Design the carrier for a drone's rear obstacle radar, a 200 g unit 120 mm wide and 78 mm high with M4 threads 26 mm to each side of its centre and 31 mm above and below. It mounts on two clamps, each 16 mm wide, whose M4 threads lie 104 mm to each side of the same centre and 21.5 mm above and below. The rotors shake the structure at 50 Hz in loaded hover and up to 63 Hz at full speed, in open weather; 500 are needed a year.

Vibration sets the thickness. I treat the plate as a strip 87 mm wide on supports 208 mm apart. At 3 mm its stiffness is 48 x 70,000 x 196 / 208³, about 73 N/mm, which with the mass of the radar and half the plate, 0.28 kg, gives a first resonance near 80 Hz, above the rotors' 63 Hz. At 2 mm it would fall to about 47 Hz, right at the hover frequency.

All the fixings lie in one plane, so the part stays flat: laser-cut 5052-H32, which resists corrosion well, then anodised. Eight 4.5 mm holes take the clamps and the radar. The plate narrows to 58 mm at the clamps, where only two screws need covering, and its corners are rounded to 4 mm. It also has a 40 x 20 mm window behind the radar and a raised tab at the top.

The part in CadQuery (millimetres):

```python
"""Radar plate."""

import cadquery as cq

CLEAR = {3: 3.4, 4: 4.5, 5: 5.5, 6: 6.6, 8: 9, 10: 11}
BOTH = (1, -1)


def corners(a, b):
    return [(i * a, j * b) for i in BOTH for j in BOTH]


def mirrored(half):
    """A closed outline from its right half."""
    return [*half, *((-u, v) for u, v in reversed(half))]


BAR_D = 28
COLLAR_X = 104
RADAR_PLATE_THICK = 3
RADAR_PLATE = [(0, -44), (82, -44), (96, -29), (114, -29), (114, 29), (98, 29), (82, 43), (44, 43), (40, 60), (30, 72), (0, 72)]
REAR_RADAR_SCREWS = corners(26, 31)

window = (
    cq.Workplane("XY")
    .center(0, 28)
    .rect(40, 20)
    .extrude(RADAR_PLATE_THICK)
    .edges("|Z")
    .fillet(3)
)

result = (
    cq.Workplane("XY")
    .polyline(mirrored(RADAR_PLATE[1:-1]))
    .close()
    .extrude(RADAR_PLATE_THICK)
    .edges("|Z")
    .fillet(4)
    .cut(window)
    .faces(">Z")
    .workplane(origin=(0, 0, 0))
    .pushPoints(corners(COLLAR_X, BAR_D / 2 + 7.5) + REAR_RADAR_SCREWS)
    .hole(CLEAR[4])
)
```
